The cross tube of a vacuum fork is screwed to a plate. Its screws pass through the whole tube, and tightening them must not squeeze it flat.

- Tube: aluminium 6061-T6, 80 × 80 mm with 8 mm walls
- Screws: M8 × 95, heads 13 mm across, entering from the side away from the plate
- The plate-side wall has 9 mm holes; the outer wall will be drilled 0.5 mm wider than this part
- The heads should bear level with the tube's outer face
- Screw tension up to 15 kN
- Indoors, visible from outside
- Seven per fork, 2,100 a year

If the screw's force goes straight to the wall that lies on the plate, the rest of the tube stays unloaded. A sleeve inside the tube does that. It stands on the inside of the near wall, passes through the outer one and ends flush with it: 80 − 8 = 72 mm.

The bore is 9 mm, to clear the M8. An outside diameter of 16 mm supports the whole screw head. With 0.5 mm chamfers inside and out, the inner end bears on the wall with a ring from 10 to 15 mm, 98 mm². At 15 kN that presses the aluminium with 153 MPa, below its yield of about 240.

S355 tube, cut and faced to length, needs no other work. It is blackened against rust.

CAD program (CadQuery, mm):

```python
"""Spine spacer."""

import cadquery as cq

LEAD = 0.5
CLEAR = {3: 3.4, 4: 4.5, 5: 5.5, 6: 6.6, 8: 9, 10: 11, 12: 13.5, 16: 17.5, 20: 22}

SPINE = 80
SPINE_WALL = 8
SPACER_D, SPACER_L = 16, SPINE - SPINE_WALL  # the screws clamp the spine's near wall through these

result = (
    cq.Workplane("XY")
    .circle(SPACER_D / 2)
    .circle(CLEAR[8] / 2)
    .extrude(SPACER_L)
    .faces("<Z or >Z")
    .edges()
    .chamfer(LEAD)
)
```
